A levelling flap behind a tiller is held by two rods. Each slides through a pivoting sleeve, with a spring on either side of it.

Datum: axis of the pin at the rod's foot, along the rod, in mm.

- Foot: welded to a cross tube of 22 outside diameter, centred on the datum.
- Sleeve: bore 14.5. With the flap level it spans 223.6 to 303.6. It moves 67 toward the foot and 25 away.
- Lower spring: free length 218, 2.25 N/mm; it must push 60 N at level.
- Upper spring: free length 140, 1.76 N/mm; it must push 139 N at level.
- Each spring's outer end rests on a 2.5 washer, bore 15, held by a clip of 3.6 wire through the rod.
- Mud and rain. 400 a year.

The springs' forces place the two clip holes. The lower spring gives 60 N when pressed by 26.7 mm, so its seat is 191.3 mm below the sleeve, at 32.3. Taking off the washer and half the clip puts the hole at 28 mm. The upper spring needs 79 mm of compression, which leaves 61 mm. Its seat is then near 364.7, and its hole at 369 mm.

A 14 mm round bar runs in the sleeve with 0.5 mm of play, which tolerates dirt, and takes the washers. Its strength is hardly used: with the sleeve at its lowest the spring pushes about 210 N, or 2 MPa across a 4 mm hole.

So it is plain S355 bar, sawn and cross-drilled, and zinc-plated against rust once its foot is welded. It starts at 11 mm, on the tube's surface, and ends at 376 mm, 7 mm beyond the upper hole's centre.

CAD program (build123d, mm):

```python
"""Spring rod."""

from build123d import *

CUT = Mode.SUBTRACT


def rounds(d, z0, z1, at=((0, 0),), mode=Mode.ADD, on=Plane.XY):
    """Round bosses."""
    add([Solid.make_cylinder(d / 2, z1 - z0, Plane(on.from_local_coords((*p, z0)), on.x_dir, on.z_dir)) for p in at], mode=mode)


def holes(d, z0, z1, at=((0, 0),), on=Plane.XY):
    rounds(d, z0, z1, at, CUT, on)


ROD_LENGTH = 376
ROD_CLIPS = (28, 369)

with BuildPart() as rod:
    rounds(14, 11, ROD_LENGTH)
    holes(4, -8, 8, [(0, z) for z in ROD_CLIPS], Plane.YZ)

result = rod.part
```
